- Removable cover for the upper left side of a machine, behind its console. It also lets cooling air through to a computer.
- Datum: the cabinet's front (back) and the floor (up). The outer face lies 25 outside the frame.
- Neighbours: console and water case end 417 back; the panel below ends 754 up. The roof's edge lies 22.5 inside this outer face, its top 1,600 up. The rear panel's edge lies 23 inside; the cabinet is 950 deep.
- Frame: four bosses, 23.5 long, with M4 threads at 442.4 and 920.6 back, 810 and 1,460 up.
- Computer: 90 W, on a shelf whose top is 1,422 up. A frame rail starts at 1,548. A fan in the back moves the air, which may warm by 10 K.
- Fingers must stay out.
- 200 a year, for a dry room.

Air has to enter between the shelf and the top rail, so the vents fill the band from 1,482 to 1,548 up. There are 35 slots of 30 × 5, too narrow for a finger, with 51 cm² of opening. Carrying off 90 W at 10 K takes 90 / (1.2 × 1,005 × 10) = 0.0075 m³/s. Even if all of it came in here, it would move at only 1.5 m/s.

The panel is a tray of DC01 sheet, 1.52 thick, 530.5 × 844. Its edges are folded in by 20, which stiffens them and hides the gap to the frame. The top fold lies level with the roof and stops 2.5 short of it.

At the corners the folds meet to within 0.25, so nothing needs welding: the sheet is laser-cut, folded and powder-coated. Four holes of 4.5 take M4 screws into the bosses.

The part in build123d (millimetres):

```python
"""Upper left panel."""

from dataclasses import dataclass, replace
from build123d import *

UP = (0, 0, 1)
RIGHT = (1, 0, 0)
BACK = (0, 1, 0)
CUT = Mode.SUBTRACT
SHEET = 1.52
TUBE = 50.8
HALF, DEPTH, HEIGHT = 325, 950, 1600
DECK_Z = 756
WALL_Y, SEAM = 417, 2.5
FRAME_Y0 = 38
FRAME_Y1 = 946
POST_YS = (FRAME_Y0 + TUBE / 2, FRAME_Y1 - TUBE / 2)
UPRIGHT_YS = (WALL_Y + TUBE / 2, POST_YS[1])
PANEL_DEPTH = 20
VENT, VENT_PITCH, VENT_COUNT, VENT_CENTRE = (30, 5), (40, 10), (5, 7), (528, 1515)
UPPER_Y = WALL_Y + SEAM
UPPER_ZS = (DECK_Z, HEIGHT)


def facing(point, way):
    """The place at point whose Z looks along way."""
    return Plane(point, z_dir=way).location


LOWER_BOSSES = [(y, z) for y in POST_YS for z in (170, 660)]
UPPER_BOSSES = [(y, z) for y in UPRIGHT_YS for z in (810, 1460)]
HEADS = {"Cap": {3: (5.5, 3), 4: (7, 4), 5: (8.5, 5), 6: (10, 6), 8: (13, 8), 12: (18, 12)}, "Button": {3: (5.7, 1.65), 4: (7.6, 2.2)}, "Sunk": {3: (6.72, 1.86)}}
CLEARANCE = {3: 3.4, 4: 4.5, 5: 5.5, 6: 6.6, 8: 9, 12: 13.5}
RIVET_NUT_D = {3: 5, 4: 6, 5: 7}
CLINCH_NUTS = {3: (4.2, 6.3, 1.5), 4: (5.4, 7.9, 2)}


@dataclass(frozen=True)
class Fixing:
    """Like screws. Each place lies under a head; the shank passes grip before its thread bites. A thin wall has a nut."""
    head: str
    d: int
    length: int
    grip: float
    places: tuple
    nut: str = ""
    wall: float = 0

    @property
    def name(self):
        return f"{self.head} screw M{self.d}x{self.length}"

    @property
    def nut_name(self):
        return f"{self.nut} nut M{self.d}"

    @property
    def hole(self):
        return RIVET_NUT_D[self.d] if self.nut == "Rivet" else CLINCH_NUTS[self.d][0] if self.nut else self.d

    def in_tube(self):
        return replace(self, nut="Rivet", wall=0)

    def in_sheet(self, wall):
        return replace(self, nut="Clinch", wall=wall)

    def at(self, *places):
        return replace(self, places=tuple(place * seat for place in places for seat in self.places))

    def seen_from(self, place):
        return self.at(place.inverse())


def fixing(head, d, length, way, grip, seats):
    return Fixing(head, d, length, grip, tuple(facing(seat, -Vector(way)) for seat in seats))


LOWER_LEFT_SCREWS, UPPER_LEFT_SCREWS = (fixing("Button", 4, 8, RIGHT, SHEET, [(-HALF, y, z) for y, z in bosses]) for bosses in (LOWER_BOSSES, UPPER_BOSSES))


def rounds(places, d, zs, mode=Mode.ADD):
    with Locations(*[place * Pos(0, 0, sum(zs) / 2) for place in places]):
        Cylinder(d / 2, abs(zs[1] - zs[0]), mode=mode)


def clear(screws, sink=0):
    """Clearance holes, countersunk or counterbored sink deep."""
    head_d, head_h = HEADS[screws.head][screws.d]
    rounds(screws.places, CLEARANCE[screws.d], (-screws.grip, 0), CUT)
    if sink:
        rounds(screws.places, head_d + 1, (0, sink), CUT)
    if screws.head == "Sunk":
        with Locations(*[place * Pos(0, 0, -head_h / 2) for place in screws.places]):
            Cone(screws.d / 2, head_d / 2, head_h, mode=CUT)


def outline(points):
    """A face through (u, v), or (u, v, radius) at a rounded corner."""
    area = sum(a[0] * b[1] - b[0] * a[1] for a, b in zip(points, points[1:] + points[:1]))
    with BuildSketch(mode=Mode.PRIVATE) as sketch:
        Polygon(*[p[:2] for p in points[::1 if area > 0 else -1]], align=None)
        for u, v, radius in (p for p in points if len(p) == 3):
            fillet(sketch.vertices().sort_by_distance((u, v, 0))[0], radius)
    return sketch.sketch


def oblong(us, vs, radius=None):
    return [(u, v, radius) if radius else (u, v) for u, v in ((us[0], vs[0]), (us[1], vs[0]), (us[1], vs[1]), (us[0], vs[1]))]


def prism(axis, shape, span, mode=Mode.ADD):
    """Extrudes an outline or sketch along X (drawn in y, z), Y (x, z) or Z (x, y)."""
    plane, way = {"X": (Plane.YZ, RIGHT), "Y": (Plane.XZ, BACK), "Z": (Plane.XY, UP)}[axis]
    face = outline(shape) if isinstance(shape, list) else shape
    extrude(Pos(Vector(way) * min(span)) * (plane * face), abs(span[1] - span[0]), dir=way, mode=mode)


def beside(line, distance):
    """The line's corners, moved to its left."""
    ways = [(Vector(b[:2]) - Vector(a[:2])).normalized() for a, b in zip(line, line[1:])]
    normals = [Vector(-w.Y, w.X) for w in (ways[0], *ways, ways[-1])]
    moved = [Vector(p[:2]) + (m + n) * (distance / (1 + m.dot(n))) for p, m, n in zip(line, normals, normals[1:])]
    return [(p.X, p.Y) for p in moved]


def sheet_section(line, t):
    """Sheet that lies to the left of the line. It is bent at an inner radius of one thickness, unless a corner names the line's own."""
    other, near, far = beside(line, t), [], []
    for before, corner, after, opposite in zip(line, line[1:], line[2:], other[1:]):
        a, b, c = (Vector(point[:2]) for point in (before, corner, after))
        left = (b - a).cross(c - b).Z > 0
        radius = corner[2] if len(corner) == 3 else (1 + left) * t
        near.append((*corner[:2], radius))
        far.append((*opposite, radius - t if left else radius + t))
    return outline([line[0], *near, line[-1], other[-1], *far[::-1], other[0]])


def flange(a, b, up, depth, t, setback=(0, 0), ear=0):
    """Folds the edge a to b of a sheet's outer face toward up; the sheet lies to the left, seen from up. Ears close the corners."""
    a, b, up = Vector(a), Vector(b), Vector(up)
    along, length = (b - a).normalized(), (b - a).length
    plane = Plane(a, up.cross(along), along)
    extrude(plane * outline(oblong((0, 2 * t), (0, t))), length, mode=CUT)
    extrude(plane.offset(setback[0]) * sheet_section([(0, depth), (0, 0), (3 * t, 0)], t), length - sum(setback))
    if ear:
        extrude(plane.offset(setback[0] - ear) * outline(oblong((0, t), (2 * t, depth))), length - sum(setback) + 2 * ear)


def tray(plane, us, vs, depth_u, depth_v):
    """A panel with four flanges toward the plane's Z; those at the ends of u overlap the others."""
    rim = [plane.from_local_coords(p) for p in oblong(us, vs)]
    extrude(plane * outline(oblong(us, vs)), SHEET)
    for k, (depth, ear) in enumerate(2 * [(depth_v, SHEET - 0.25), (depth_u, 2 * SHEET)]):
        flange(rim[k], rim[(k + 1) % 4], plane.z_dir, depth, SHEET, (2 * SHEET, 2 * SHEET), ear)


def vents(axis, centre, count, span):
    with BuildSketch(mode=Mode.PRIVATE) as slots:
        with Locations(centre), GridLocations(*VENT_PITCH, *count):
            SlotOverall(*VENT)
    prism(axis, slots.sketch, span, CUT)


with BuildPart() as p:
    tray(Plane.YZ.offset(-HALF), (UPPER_Y, DEPTH), UPPER_ZS, PANEL_DEPTH, PANEL_DEPTH)
    vents("X", VENT_CENTRE, VENT_COUNT, (-HALF, SHEET - HALF))
    clear(UPPER_LEFT_SCREWS)

result = p.part
```
